A steel plate on the front of a breaker has an oval hand opening, 196 x 135 mm with fully round ends, in 6.35 mm thickness. It needs a closure.
- It keeps in noise and keeps out stones and most of the dust.
- It is fitted and removed by hand, from the front, without tools or screws.
- It must stay in place while the breaker shakes at 300 to 400 blows a minute.
- Behind the plate at least 15 mm is free; in front, 20 mm.
- Oil mist, rain and sun.
- 150 a year.

A closure that snaps in by hand has to give, so I mould it in NBR, which stands oil. Plain NBR cracks in sun and ozone, so the compound is an NBR/PVC blend, which stands them too. A steel lid would need screws and would rattle.

The neck is 1 mm larger than the opening and sits tight in it. Behind the plate a barb stands 1.5 mm out all round and slopes back at 25 degrees over 4 mm, so it leads itself in and then catches. In front, a lip 8 mm wide and 3 mm thick covers the edge.

The back is hollow, which leaves a wall of about 6 mm that can fold inwards while the barb passes. A solid plug of this size would be too stiff to press in. Two 16 mm holes take the fingers to pull it out; they let a little sound and dust through. Left open, they would also let in stones of up to 16 mm, which the brief rules out. So each hole has a 1 mm skin across its back end, moulded in and then slit crosswise with a knife over the full 16 mm, so that a finger passes and stones stay out.

It is compression moulded and parted under the lip. Slides form the neck, since the barb would lock it in a plain two-part mould.

CAD program (FreeCAD, mm):

```python
"""Oval cover."""

import math

import FreeCAD as App
import Part
from FreeCAD import Vector

LIP_T = 3
BARB, BARB_L = 3, 4  # over the hole's size, behind the plate
THIN_T = 6.35
OVAL_W = 196
OVAL_H = 135
OVAL_LIP = 8
FINGER_HOLES = [(-25, 8), (-25, -24)]
SKIN_T = 1  # across the back end of each finger hole, against stones
SLIT_L, SLIT_W = 15.9, 0.1  # knife cuts from edge to edge, drawn as narrow gaps

Z = Vector(0, 0, 1)


def slot(length, width, height):
    x, r = (length - width) / 2, width / 2
    outline = Part.Wire([
        Part.LineSegment(Vector(-x, -r, 0), Vector(x, -r, 0)).toShape(),
        Part.Arc(Vector(x, -r, 0), Vector(x + r, 0, 0), Vector(x, r, 0)).toShape(),
        Part.LineSegment(Vector(x, r, 0), Vector(-x, r, 0)).toShape(),
        Part.Arc(Vector(-x, r, 0), Vector(-x - r, 0, 0), Vector(-x, -r, 0)).toShape(),
    ])
    return Part.Face(outline).extrude(Vector(0, 0, height))


lip = slot(OVAL_W + 2 * OVAL_LIP, OVAL_H + 2 * OVAL_LIP, LIP_T)
wall = slot(OVAL_W + 1, OVAL_H + 1, -THIN_T)

# the barb narrows towards its back end: a straight middle and two half cones
x = (OVAL_W - OVAL_H) / 2
r = (OVAL_H + BARB) / 2
r_end = r - BARB_L * math.tan(math.radians(25))
z_end = -THIN_T - BARB_L
middle = Part.Face(Part.makePolygon([
    Vector(-x, -r_end, z_end),
    Vector(-x, r_end, z_end),
    Vector(-x, r, -THIN_T),
    Vector(-x, -r, -THIN_T),
    Vector(-x, -r_end, z_end),
])).extrude(Vector(2 * x, 0, 0))
half_cone = Part.makeCone(r_end, r, BARB_L, Vector(0, 0, z_end), Z, 180)
right = half_cone.rotated(Vector(0, 0, 0), Z, -90).translated(Vector(x, 0, 0))
left = half_cone.rotated(Vector(0, 0, 0), Z, 90).translated(Vector(-x, 0, 0))
barb = middle.multiFuse([right, left]).removeSplitter()

inside = slot(OVAL_W - 11, OVAL_H - 11, -THIN_T - BARB_L)

cover = lip.multiFuse([wall, barb]).cut(inside).removeSplitter()

for hx, hy in FINGER_HOLES:
    cover = cover.cut(Part.makeCylinder(8, LIP_T - SKIN_T, Vector(hx, hy, SKIN_T)))
    # the skins are slit crosswise
    for sx, sy in [(SLIT_L, SLIT_W), (SLIT_W, SLIT_L)]:
        cover = cover.cut(
            Part.makeBox(sx, sy, LIP_T, Vector(hx - sx / 2, hy - sy / 2, 0))
        )

result = cover.removeSplitter()
Part.show(result)
```
